The tool on a robot axis bolts to this rotating flange, which passes on up to 33.6 N m and 2,400 N radial at up to 273 rpm, with 1,900 N of thrust as well at up to 100 rpm. Forward from the front face of the main bearing's inner ring (50 mm bore, to be touched no further out than 57), a 65 mm lip seal runs from 1.5 to 7.5 and the housing ends at 8; the carrier ends at -0.2, with a 28 mm bore 4.3 deep, four M5 threads on a 38 circle at 60, 120, 240 and 300°, and two 4 mm dowels at 0° and 180° on that circle, which reach to 3.8. The tool brings six M6 screws on a 45 circle from 30° and a 24 mm centring plug that must run true; 3,000 flanges are needed yearly.

The flange has to clamp the bearing's inner ring as well as drive the tool. Only a 57 mm land, 0.5 mm high, touches the ring, and the carrier stays 0.2 mm clear. Four M5 at 6 N m press with about 24 kN, so friction carries 24,000 x 0.12 x 0.02675 = 77 N m. The dowels enter 4.1 mm holes as a back-up.

It is turned from heat-treated 42CrMo4, which gives strong M6 threads and a ground 65 mm land for the seal.

- The face stands at 10 mm, 2 mm proud of the housing, so the tool cannot rub.
- A 27.99 mm spigot centres the flange in the carrier.
- The M5 heads sink 5.3 mm, just under the face. They stand between the M6 threads with 3.5 mm of metal left.
- The screws dish a plate this thin. Face and 24 mm bore are therefore ground last, with the flange bolted to a fixture as on the carrier.

CAD program (FreeCAD, mm):

```python
"""Output flange. It clamps the main bearing's inner ring all round against the carrier's shoulder; two dowels back up the friction.

Its screws dish it, so its face and centring bore are ground last, bolted down as on the carrier."""

import math
import FreeCAD as App
import Part
from FreeCAD import Vector

CLOSE_PLAY = 0.01
LEAD_IN = 0.5
EDGE = 0.3
CLEARANCE = {2.5: 2.9, 3: 3.4, 4: 4.5, 5: 5.5, 6: 7}
COUNTERBORE = {3: 6.5, 4: 7.5, 5: 9.5}
MAIN_SHOULDERS = (57, 73)
DOWEL, DOWEL_LENGTH, DOWEL_PLAY, DOWEL_ANGLES = 4, 10, 0.1, (0, 180)
RING_FLANGE = 4
RING_LAND = 0.5
CAGE_PCD, CAGE_SCREW_ANGLES, CAGE_SCREW_SINK = 38, (60, 120, 240, 300), 5.3
OUTPUT = 65
OUTPUT_LENGTH = 10
OUTPUT_PCD = 45
OUTPUT_ANGLES = range(30, 360, 60)
OUTPUT_BORE, OUTPUT_BORE_DEPTH = 24, 8  # centring bore 24 H7
OUTPUT_SPIGOT, OUTPUT_SPIGOT_LENGTH, OUTPUT_HOLE = 28, 4, 20


def polar(radius, angle):
    return radius * math.cos(math.radians(angle)), radius * math.sin(math.radians(angle))


def circle_of(pcd, angles):
    return [polar(pcd / 2, angle) for angle in angles]


def stepped(z, *steps):
    """An outline from z on, through steps of (diameter, end z, chamfer at its start, chamfer at its end)."""
    corners = []
    for d, end, first, last in steps:
        corners += [(d, z, first), (d, end, last)]
        z = end
    return corners


OUTPUT_HOLES = circle_of(OUTPUT_PCD, OUTPUT_ANGLES)
CAGE_HOLES, CAGE_DOWEL_HOLES = circle_of(CAGE_PCD, CAGE_SCREW_ANGLES), circle_of(CAGE_PCD, DOWEL_ANGLES)
DOWEL_DEPTH = DOWEL_LENGTH - RING_FLANGE
OUTPUT_OUTSIDE = stepped(-OUTPUT_SPIGOT_LENGTH, (OUTPUT_SPIGOT - CLOSE_PLAY, 0, LEAD_IN, 0), (MAIN_SHOULDERS[0], RING_LAND, 0, 0), (OUTPUT, OUTPUT_LENGTH, EDGE, 1))
OUTPUT_INSIDE = stepped(-OUTPUT_SPIGOT_LENGTH, (OUTPUT_HOLE, OUTPUT_LENGTH - OUTPUT_BORE_DEPTH, EDGE, 0), (OUTPUT_BORE, OUTPUT_LENGTH, 0, LEAD_IN))


def chamfered(corners):
    """The corners of a closed outline, each broken one replaced by two."""
    points = []
    for before, (d, z, size), after in zip([corners[-1], *corners], corners, [*corners[1:], corners[0]]):
        if not size:
            points.append((d, z))
            continue
        for other in (before, after):
            share = size / math.hypot((other[0] - d) / 2, other[1] - z)
            points.append((d + (other[0] - d) * share, z + (other[1] - z) * share))
    return points


def half_section(outside, inside):
    points = [Vector(d / 2, 0, z) for d, z in chamfered([*outside, *inside[::-1]])]
    return Part.Face(Part.makePolygon([*points, points[0]]))


flange = half_section(OUTPUT_OUTSIDE, OUTPUT_INSIDE).revolve(Vector(0, 0, 0), Vector(0, 0, 1), 360)

holes = []
for x, y in CAGE_DOWEL_HOLES:
    holes.append(Part.makeCylinder((DOWEL + DOWEL_PLAY) / 2, DOWEL_LENGTH - DOWEL_DEPTH + LEAD_IN, Vector(x, y, 0)))
through = OUTPUT_SPIGOT_LENGTH + OUTPUT_LENGTH
for x, y in CAGE_HOLES:
    holes.append(Part.makeCylinder(CLEARANCE[5] / 2, through, Vector(x, y, -OUTPUT_SPIGOT_LENGTH)))
    holes.append(Part.makeCylinder(COUNTERBORE[5] / 2, CAGE_SCREW_SINK, Vector(x, y, OUTPUT_LENGTH - CAGE_SCREW_SINK)))
for x, y in OUTPUT_HOLES:
    holes.append(Part.makeCylinder(6 / 2, through, Vector(x, y, -OUTPUT_SPIGOT_LENGTH)))

result = flange.cut(holes).removeSplitter()
Part.show(result)
```
